This is the main body of a mapping drone's detachable left wing end. Datum: the leading edge at the joint rib's outboard face; distances run aft and outboard, heights from the chord there.

- At the rib the wing is 342 mm long and 44 mm thick.
- Spars of 12 and 10 mm enter level at 72 and 207 mm aft, and end 299 and 199 mm out.
- The aileron hinges on a line from 218 aft, 242 out, 5 up to 212 aft, 600 out, 18 down. Four hinge points sit 27, 108, 250 and 331 mm along it, with 3 mm legs, 20 mm long. It moves 20° each way.
- A servo in a frame of 43 x 32 x 13 mm has its shaft 38 mm ahead of the hinge and 16.5 mm below it, 137 mm along it. It is reached from below. Its lead comes from the rib, 139 mm aft and 7 up, through a three-pin connector on the servo's rib side, 10 x 4 x 23 mm when plugged.
- A separate lower skin closes the front part.

We need 0.18 m² of wing or more, aileron included, ending within 750 mm of the rib. Lift reaches 59 N. 500 a year.

The panel must be light, true in outline and cheap to replace after a knock, so it is moulded bead foam.

It tapers to a rounded tip 682 mm out, which gives about 0.2 m² with the aileron. A solid panel would be heavy. I hollow it into ten bays under 5.5 mm skins, with 8 mm foam ribs between neighbours along the span. The open underside lets the core out and the spars in; the lower skin then closes it.

Beyond the longer spar the foam works alone. There 31 N at about 185 mm gives 5.7 N m, about 0.2 MPa in the skins.

- **Spars.** Seats of 12.1 and 10.1 mm, for glue.
- **Aileron.** The notch's flank slopes 13° from the hinge, to give the surface room to swing. Shallow notches clear the knuckles.
- **Hinges.** The line lies close under the upper skin, so the 3.1 mm holes dip 17° into thicker foam. They are drilled after moulding.
- **Servo.** A pocket opens below, and a channel leads to the rib.

The part in CadQuery (millimetres):

```python
"""Left outer panel, drawn as the right one and mirrored at the end. x runs aft, y to the right wing, z up; the brief's datum lies at (-62, -403, 430)."""

import math
import cadquery as cq

FAR = 1200
PLAY = 0.1
WING_LE, WING_TE, WING_Z, WING_T = -62, 280, 430, 44
CAMBER, BLUNT = 0.19, 3  # camber as a share of the thickness; thickness of every trailing edge
ROOT_Y = 117
JOINT_Y = 389
OUTER_Y = 403
OUTER_WING = [(OUTER_Y, WING_LE, WING_TE, WING_Z, WING_T), (1010, -68, 207, 402, 32)]
WING_TIP = [OUTER_WING[1], (1034, -68, 204, 401, 31), (1055, -66, 202, 398, 27), (1070, -59, 200, 395, 20), (1080, -44, 195, 392, 11), (1085, -18, 184, 391, 4)]
WING_SKIN = 5.5
SPARS = [(10, 12, 550), (145, 10, 450)]  # x, diameter, length
SPAR_START = 152
CRADLE = 7
OUTER_SKIN = [(-48, OUTER_Y), (198, OUTER_Y), (198, 630), (128, 630), (124, 992), (-52, 992)]
OUTER_BAYS = [(-40, -3, 412, 556), (-42, -3, 564, 708), (23, 133, 412, 512), (23, 133, 520, 620), (157, 190, 412, 620),
              (23, 121, 628, 708), (-43, 78, 716, 768), (-44, 78, 776, 824), (-44, 119, 832, 904), (-45, 118, 912, 984)]
DIMPLE_D = 10
OUTER_DIMPLE = (64, 969, 425)
PLUG_X = 77
PLUG_Z = 437
GAP = 0.6
BEVEL = 13
HINGE_NOTCH = (3, 4)
HINGE_D, HINGE_LEAF, HINGE_DIP = 3, 20, 17
HORN_HOLE = (11, -25)
SERVO = (29, 27, 13)
SERVO_SHAFT = 7
ARM = 18
SERVO_FRAME = (43, -5, 33)
ROD_L = 50
AILERON_GROOVE, GROOVE_ROOF = (40, 11), 2.85  # length and width, for the servo's lead and its plug; over the servo's shaft
SERVO_MID, SERVO_LEAD = SERVO_SHAFT - SERVO[0] / 2, SERVO_SHAFT - SERVO[0] + 3.5

# The aileron: its hinge's inner and outer end; horn and hinges as distances from the inner end
HINGE_A, HINGE_B = cq.Vector(156, 645, 435), cq.Vector(150, 1003, 412)
HORN, HINGES = 137, (27, 108, 250, 331)
DEPTH = -16.5  # of the servo's shaft


def brick(x0, x1, y0, y1, z0, z1):
    """A block between these faces."""
    return cq.Workplane("XY").box(x1 - x0, y1 - y0, z1 - z0, centered=False).translate((x0, y0, z0))


def foil(y, le, te, z, thick, camber):
    """A four-digit aerofoil with a blunt trailing edge."""
    points = []
    for k in range(-10, 11):
        s = 1 - math.cos(k / 10 * math.pi / 2)
        half = 5 * thick * (0.2969 * math.sqrt(s) - 0.126 * s - 0.3516 * s ** 2 + 0.2843 * s ** 3 - 0.1036 * s ** 4) + BLUNT / 2 * s
        mean = camber * (1 - ((s - 0.4) / (0.4 if s < 0.4 else 0.6)) ** 2)
        points.append(cq.Vector(le + s * (te - le), y, z + mean + math.copysign(half, k)))
    return cq.Wire.assembleEdges([
        cq.Edge.makeSpline(points, parameters=list(range(21))),
        cq.Edge.makeLine(points[-1], points[0]),
    ])


def wing_loft(rows):
    return cq.Solid.makeLoft([foil(y, le, te, z, t, CAMBER * t) for y, le, te, z, t in rows])


def wing_room(rows):
    """What lies inside the skins of a wing panel."""
    return cq.Solid.makeLoft([foil(y, le + WING_SKIN, te - 30, z, t - 2 * WING_SKIN, CAMBER * t) for y, le, te, z, t in rows])


def chord_z(y):
    (y0, *_, z0, _), (y1, *_, z1, _) = OUTER_WING
    return z0 + (z1 - z0) * (y - y0) / (y1 - y0)


# The aileron's frame has its origin on the hinge at the horn, x aft, y along the hinge and z away from the linkage
along = (HINGE_B - HINGE_A).normalized()
aft = along.cross(cq.Vector(0, 0, 1)).normalized()
frame = cq.Location(cq.Plane(origin=HINGE_A + along * HORN, xDir=aft, normal=aft.cross(along)))
span = (-HORN, (HINGE_B - HINGE_A).Length - HORN)
hinges = [h - HORN for h in HINGES]
servo_x = HORN_HOLE[0] - math.sqrt(ROD_L ** 2 - (DEPTH - ARM - HORN_HOLE[1]) ** 2)
shaft = frame * cq.Location(cq.Vector(servo_x, 0, DEPTH))

# Room for the hinges' knuckles
notch_depth, notch_width = HINGE_NOTCH
hinge_notches = (
    cq.Workplane("XY")
    .pushPoints([(-notch_depth / 2, y) for y in hinges])
    .box(notch_depth, notch_width, 80)
)

# Drilled after moulding, each along the fixed leg of its hinge
dip = math.radians(HINGE_DIP)
hinge_holes = (
    cq.Workplane(cq.Plane(origin=(0, 0, 0), xDir=(0, 1, 0), normal=(-math.cos(dip), 0, -math.sin(dip))))
    .pushPoints([(y, 0) for y in hinges])
    .circle((HINGE_D + PLAY) / 2)
    .extrude(HINGE_LEAF + 1)
)

# The notch in the fixed panel, with the fixed flank of the V gap
flank = GAP / 2 + 60 * math.tan(math.radians(BEVEL))
surface_cutout = (
    cq.Workplane("XZ", origin=(0, span[0] - GAP, 0))
    .polyline([(-flank, -60), (-GAP / 2, 0), (-flank, 60), (200, 60), (200, -60)])
    .close()
    .extrude(-(span[1] - span[0] + 2 * GAP))
)

# For the servo's frame, with a groove toward the root for the lead and its plug
length, y0, y1 = SERVO_FRAME
groove_l, groove_w = AILERON_GROOVE
servo_pocket = brick(
    SERVO_MID - length / 2 - PLAY, SERVO_MID + length / 2 + PLAY, y0 - PLAY, y1 + PLAY, -40, SERVO[2] / 2
).union(brick(SERVO_LEAD - groove_w / 2, SERVO_LEAD + groove_w / 2, y0 - groove_l, y0, -40, GROOVE_ROOF))

bays = cq.Workplane("XY", origin=(0, 0, WING_Z - 60))
for x0, x1, y0, y1 in OUTER_BAYS:
    bays = bays.moveTo((x0 + x1) / 2, (y0 + y1) / 2).rect(x1 - x0, y1 - y0)
bays = bays.extrude(120).edges("|Z").fillet(6)

# All that lies under the outer panel's chord, within the plan of its lower skin, and that skin's ribs, which rise to cradle the spars
skin_room = (
    cq.Workplane("XY", origin=(0, 0, 300))
    .polyline(OUTER_SKIN)
    .close()
    .extrude(200)
    .intersect(
        cq.Workplane("YZ")
        .polyline([(ROOT_Y, 0), (FAR, 0), (FAR, chord_z(FAR)), (ROOT_Y, chord_z(ROOT_Y))])
        .close()
        .extrude(FAR, both=True)
    )
)
for x, d, length in SPARS:
    skin_room = skin_room.union(
        brick(x - d / 2 - CRADLE, x + d / 2 + CRADLE, OUTER_Y, SPAR_START + length + CRADLE - 1, WING_Z - 30, WING_Z)
    )

# The panel
piece = cq.Workplane(obj=wing_loft(OUTER_WING)).union(cq.Workplane(obj=wing_loft(WING_TIP)))
piece = piece.cut(bays.intersect(cq.Workplane(obj=wing_room(OUTER_WING))))
for x, d, length in SPARS:
    piece = piece.cut(
        cq.Workplane("XZ", origin=(x, JOINT_Y, WING_Z))
        .circle((d + PLAY) / 2)
        .extrude(-(SPAR_START + length + 1 - JOINT_Y))
    )

lead_x, lead_y, _ = (shaft * cq.Location(cq.Vector(SERVO_LEAD, 2 - groove_l, 0))).toTuple()[0]
lead_duct = (
    cq.Workplane("YZ", origin=(PLUG_X - 5, 0, 0))
    .polyline([(JOINT_Y, WING_Z - 2), (lead_y, chord_z(lead_y) - 2), (lead_y, chord_z(lead_y) + 9), (JOINT_Y, PLUG_Z + 5)])
    .close()
    .extrude(lead_x + 4 - (PLUG_X - 5))
)
dimple = cq.Workplane("XY", origin=OUTER_DIMPLE).circle(DIMPLE_D / 2).extrude(10)

piece = (
    piece.cut(lead_duct)
    .cut(surface_cutout.val().moved(frame))
    .cut(hinge_notches.val().moved(frame))
    .cut(servo_pocket.val().moved(shaft))
    .cut(dimple)
    .cut(skin_room)
    .cut(hinge_holes.val().moved(frame))
)

result = piece.mirror("XZ")
```
